- Two per drone, 100,000 a year: each throws a folded motor pod upright through 90° and holds it there in flight.
- Datum: middle of the hinge axis, pod folded. u points away from the pod, y along the pin, z up.
- Pin through the spring: 1.48 mm.
- Room along the pin: from a fixed fin at y −0.55 to the pod's lug at y −3.0.
- A fixed saddle of 1.9 mm radius lies under the axis.
- One end bears on a fixed wall at u 1.9, above a floor at z −3.8.
- The other pushes the pod's flat back, at u −1.9, toward −u below the axis.
- Moment: at least 1 N·mm upright, since thrust tries to fold the pod; at most 3.5 N·mm folded, for the latch's sake.

Only 2.45 mm is free along the pin, and the moment may not rise much over 90°. That asks for many turns of thin wire, wound well ahead.

With 0.3 mm wire on a 1.6 mm mean radius, 6.48 turns take 6.48 × 0.305 + 0.3 = 2.3 mm. The outside, 3.5 mm across folded and 3.7 mm slack, drops into the saddle, which is 3.8 mm across, and the inside stays clear of the pin.

The rate is 190,000 × 0.3⁴ / (64 × 3.2 × 6.48) = 1.16 N·mm per radian. Wound by 65° upright it gives 1.3 N·mm, and by 155° folded 3.1 N·mm.

The program draws the spring folded, so with those 155° already in it. Coiled to that shape it would give nothing. It must be coiled with the pod's leg 155° back, pointing up: 6.48 − 155 / 360 = 6.05 turns, on a mean radius of 1.6 × 6.48 / 6.05 = 1.71 mm.

The price is stress: 32 × 3.1 / (π × 0.3³) = 1,170 MPa folded, before any allowance for curvature. Hence hard 301 spring wire, and a cycle test.

Both ends are straight legs that point down when folded, one along the wall and one against the pod's back. They need no hooks, so the spring simply stands in place for assembly.

CAD program (CadQuery, mm):

```python
"""Hinge spring B, drawn in place with the pod folded: wound by 155°, not in its free shape."""

import math
import cadquery as cq

WALL = 0.9
HINGE_Z = 4.7
POD_U = (-18.3, -1.9)
SPRING_WIRE = 0.3
SPRING_R = 1.6
SPRING_PITCH = 0.305
SPRING_TURNS = 6
SPRING_V, SPRING_FROM, SPRING_TO = 0.8, 3, 176.5  # where the coil starts, and where the fixed wall's leg and the pod's leg leave it


def polar(r, degrees):
    return r * math.cos(math.radians(degrees)), r * math.sin(math.radians(degrees))


def spring_path():
    """A hinge spring about the pin, in the pod's frame: the tip of the fixed wall's leg, coil's start, coil's end, the tip of the pod's leg."""
    wound = 360 * SPRING_TURNS + (SPRING_TO - SPRING_FROM) % 360
    rise = SPRING_PITCH / (2 * math.pi * SPRING_R)
    on_coil = lambda a, v: cq.Vector(polar(SPRING_R, a)[0], v, polar(SPRING_R, a)[1])
    heading = lambda a: cq.Vector(polar(1, a + 90)[0], rise, polar(1, a + 90)[1])
    start, end = on_coil(SPRING_FROM, SPRING_V), on_coil(SPRING_TO, SPRING_V + SPRING_PITCH * wound / 360)
    down, up = heading(SPRING_FROM), heading(SPRING_TO)
    floor, face = WALL - HINGE_Z + 0.1, POD_U[1] + SPRING_WIRE * 0.4
    return start + down * ((floor - start.z) / down.z), start, end, end + up * ((face - end.x) / up.x)


def wire_section(at, along):
    return cq.Workplane(cq.Plane(at, normal=along)).circle(SPRING_WIRE / 2)


def make_hinge_spring_a():
    foot, start, end, tip = spring_path()
    coil_plane = cq.Plane((0, start.y, 0), xDir=(start.x, 0, start.z), normal=(0, 1, 0))
    helix = cq.Wire.makeHelix(SPRING_PITCH, end.y - start.y, SPRING_R, lefthand=True).moved(coil_plane.location)
    fixed_leg, pod_leg = start - foot, tip - end
    coil = wire_section(start, fixed_leg).sweep(helix, isFrenet=True)
    return (
        wire_section(foot, fixed_leg)
        .extrude(fixed_leg.Length)
        .union(coil)
        .union(wire_section(end, pod_leg).extrude(pod_leg.Length))
    )


result = make_hinge_spring_a().mirror("XZ")
```
